In a toy's reduction gearbox, this piece takes the motor's motion and passes it on more slowly. It turns freely on a fixed steel pin of 2.0 mm.

Heights are along the pin, from the stop below it. A second stop is at 6.5 mm.
- The motor's pinion has 8 teeth of module 0.5, shift 0.45, and spans 0 to 3.6 mm. Its axis is 11.1 mm away. The reduction here is 4.5:1.
- The next wheel has 36 teeth of module 0.5, shift −0.25, and spans 3.4 to 5.9 mm. Its axis is 11.6 mm away. The reduction there is 3.6:1.

All teeth have a 20° pressure angle. The piece turns at up to 2,200 rpm in both directions and carries at most 12 mN m. It is greased once, for life. It must run true, since the toy listens for sounds while it stands near its own gears. Yearly need: 200,000.

Two ratios and two given neighbours fix the tooth counts: a 36-tooth wheel and a 10-tooth pinion, both of module 0.5. Moulding them as one piece in acetal saves a joint, and acetal slides well on a steel pin with a little grease.

The wheel is 2.5 mm thick, inside the reach of the motor's pinion. The small pinion is 3.6 mm long, so it overlaps the next wheel at both ends. With 0.2 mm free at each stop the gear can't bind.

The pinion's force is 12 / 2.5 = 4.8 N, which is light. Its shift of 0.45 strengthens the roots and leaves 1.0 mm of wall round the bore. The bore is 2.08 mm, for an easy fit on the pin.

A solid wheel would sink and go out of round as it cools. So I hollow it from the pinion's side to a 1.4 mm web with a 2 mm rim, measured from the pitch circle. The other face stays flat, and three gates spaced round the web fill the teeth evenly.

CAD program (CadQuery, mm):

```python
"""First gear. The stop below it, from which heights are given, lies at Z = -17.9."""

import math
import cadquery as cq

MESHES = [(0.5, 8, 36), (0.5, 10, 36), (0.5, 10, 36), (0.6, 10, 32)]  # module, pinion and wheel, from the motor to the shaft
PRESSURE, BACKLASH = 20, 0.07
PINION_FORM, WHEEL_FORM = (0.45, 0.88, 1.35), (-0.25, 1.1, 1.25)  # shift, addendum, dedendum; contact ratio over 1.15 with all play taken up
STAGES = [(-17.7, -15.2), (-14.5, -12), (-11.3, -7.8), (-7.1, -1.6)]  # faces of the four wheels
PINION_OVER = 0.4
GEAR_BORE, GEAR_RIM, GEAR_WEB = 2.08, 2, 1.4
PINION_FOOT = 13  # diameter of the boss that a pinion stands on, in modules


def polar(r, degrees):
    return r * math.cos(math.radians(degrees)), r * math.sin(math.radians(degrees))


def growth(z0, z1, draft):
    return abs(z1 - z0) * math.tan(math.radians(draft))


def teeth(stage, wheel, z):
    """The section of a stage's involute wheel or pinion at height z, with a tooth on +X."""
    module, count = MESHES[stage][0], MESHES[stage][2 if wheel else 1]
    shift, addendum, dedendum = WHEEL_FORM if wheel else PINION_FORM
    pitch, angle = module * count / 2, math.radians(PRESSURE)
    base, tip, root = pitch * math.cos(angle), pitch + module * (addendum + shift), pitch - module * (dedendum - shift)
    involute = lambda a: math.tan(a) - a
    thick = module * (math.pi / 2 + 2 * shift * math.tan(angle)) - BACKLASH / 2
    half = lambda r: math.degrees(thick / (2 * pitch) + involute(angle) - involute(math.acos(min(base / r, 1))))
    foot = math.degrees(math.asin(base / root * math.sin(math.radians(half(base)))))  # under the base circle a tooth keeps its thickness
    middle = (base + tip) / 2
    section = cq.Workplane("XY", origin=(0, 0, z)).moveTo(*polar(root, foot - 360 / count))
    for k in range(count):
        at = 360 * k / count
        section = (
            section.lineTo(*polar(root, at - foot))
            .lineTo(*polar(base, at - half(base)))
            .threePointArc(polar(middle, at - half(middle)), polar(tip, at - half(tip)))
            .lineTo(*polar(tip, at + half(tip)))
            .threePointArc(polar(middle, at + half(middle)), polar(base, at + half(base)))
            .lineTo(*polar(root, at + foot))
        )
    return section.close()


def compound_gear(stage):
    """The wheel of one stage with the pinion of the next; its web is flush with its lower face, which takes the gates."""
    (low, high), (module, _, count) = STAGES[stage], MESHES[stage]
    end = STAGES[stage + 1][1] + PINION_OVER
    web = low + GEAR_WEB
    rim, boss = module * count / 2 - GEAR_RIM, PINION_FOOT * MESHES[stage + 1][0] / 2
    slope = growth(web, high, 2)

    # the recess between the rim and the boss
    recess = (
        cq.Workplane("XZ")
        .polyline([(boss + slope, web), (rim, web), (rim + slope, high), (boss, high)])
        .close()
        .revolve(360, (0, 0), (0, 1))
    )
    return (
        teeth(stage, True, low)
        .extrude(high - low)
        .cut(recess)
        .union(teeth(stage + 1, False, high).extrude(end - high))
        .faces(">Z")
        .workplane(origin=(0, 0, end))
        .cskHole(GEAR_BORE, GEAR_BORE + 2 * 0.2, 90)
    )


result = compound_gear(0)
```
